Two pins join a robot's drive link to its levers. At each end of a pin, an M8 screw in the pin's centre must hold the neighbouring piece in place. This part passes the screw's clamp on to that piece.

- Pin: 20 mm across, its end 0.3 mm below the face that is to be clamped.
- One end clamps the inner ring of a taper roller bearing, bore 20 mm. Its face may be touched up to 28 mm across.
- The other end clamps a link's eye, bore 20 mm, outside 50 mm.
- Over the bearing lies a cap with a room 36 mm across and 13 mm deep. The screw's head takes 8 mm of that.
- Clamp load 9 kN. The link's pull, 11 kN at peak, goes through the pin into two taper roller bearings, back to back. It acts 26 mm beyond the inner bearing's load centre, and the two load centres are 24 mm apart. By their taper the bearings then push outward on this part.
- Light grease or workshop air.
- Four per robot: 1,600 a year, one kind for all places.

Since the pin ends short of the face, this washer bridges its end and bends like a small plate. That decides the thickness.

The link's pull loads the inner bearing with 11 × (26 + 24) / 24 = 23 kN. With the bearing's thrust factor of 1.6 that makes 23 / (2 × 1.6) = 7.2 kN along the pin, which the washer must hold at the outer bearing. A clamp of 9 kN keeps the rings seated.

The clamp sits at a mean radius of 5.5 mm under the screw's head, and the support at about 11.5 mm. As a ring with a 9 mm hole, 4 mm thick, it sees 6 × 9,000 × 6 / (2π × 8.5 × 16) = 379 MPa, averaged over its width. Normalised C45 yields at 305 MPa and could dish, so the bar must be C45 quenched and tempered, which yields at 430. At 3 mm it would be 674 MPa, beyond that too. The screw is tightened to about 14 N m; its full torque would dish the washer. With the screw's head it stands 12 mm high and leaves 1 mm under the cap.

An outside of 26 mm gives a seat 2.5 mm wide, inside the chamfer, on the eye, and up to 1.9 mm on the bearing, whose own corner takes at least 0.6. It stays inside the 28 allowed.

It is turned from bar, so both faces come out flat and parallel, with 0.5 mm chamfers. Zinc plating protects the pieces that sit in open air.

CAD program (build123d, mm):

```python
"""Pin washer."""

import math
from dataclasses import dataclass
from build123d import *

LEAD = 0.5  # lead-in chamfer
RING_LEAD = 2
RING_LEAD_ANGLE = 30
RING_FLARE = RING_LEAD * math.tan(math.radians(RING_LEAD_ANGLE))
CLEAR = {3: 3.4, 4: 4.5, 5: 5.5, 6: 6.6, 8: 9.0, 10: 11.0, 12: 13.5, 16: 18.0}
PIN_WASHER = (26, 4)


def turned(profile):
    """A profile of (radius, height) revolved about Z."""
    with BuildPart() as part:
        with BuildSketch(Plane.XZ):
            Polygon(*profile, align=None)
        revolve(axis=Axis.Z)
    return part.part


def sleeve(bore, outside, low, high):
    return turned([(bore / 2, low), (outside / 2, low), (outside / 2, high), (bore / 2, high)])


def machine(features, at=Pos()):
    """Cuts features out of the part that is being built; at is the frame of those that lie aslant."""
    for feature in features:
        add([at * solid for solid in feature.solids()], mode=Mode.SUBTRACT)


@dataclass
class Round:
    outside: list
    bore: list = ()
    holes: list = ()
    grooves: list = ()  # (root diameter, from, to)
    edge: float = LEAD
    rings: bool = False  # an O-ring enters each end of the bore

    def line(self, steps, way):
        """The steps as points of (radius, height), with every outside corner chamfered."""
        points, c = [], self.edge
        for k, (d, low, high) in enumerate(steps):
            r = d / 2
            proud = lambda other: r > 0 and (other is None or way * (d - other[0]) > 2.5 * c)
            points += [(r - way * c, low), (r, low + c)] if proud(steps[k - 1] if k else None) else [(r, low)]
            points += [(r, high - c), (r - way * c, high)] if proud(steps[k + 1] if k + 1 < len(steps) else None) else [(r, high)]
        if self.rings and way < 0:
            (first, low, _), (last, _, high) = steps[0], steps[-1]
            points = [(first / 2 + RING_FLARE, low), (first / 2, low + RING_LEAD), *points[2:-2], (last / 2, high - RING_LEAD), (last / 2 + RING_FLARE, high)]
        return points

    def lines(self):
        return self.line(self.outside, 1), self.line(self.bore or [(0, self.outside[0][1], self.outside[-1][2])], -1)

    def part(self):
        outer, inner = self.lines()
        with BuildPart() as piece:
            add(turned(outer + inner[::-1]))
            for root, low, high in self.grooves:
                add(sleeve(root, root + 20, low, high), mode=Mode.SUBTRACT)
            machine(self.holes)
        return piece.part


PIN_WASHER_ROUND = Round(outside=[(PIN_WASHER[0], 0, PIN_WASHER[1])], bore=[(CLEAR[8], 0, PIN_WASHER[1])])

result = PIN_WASHER_ROUND.part()
```
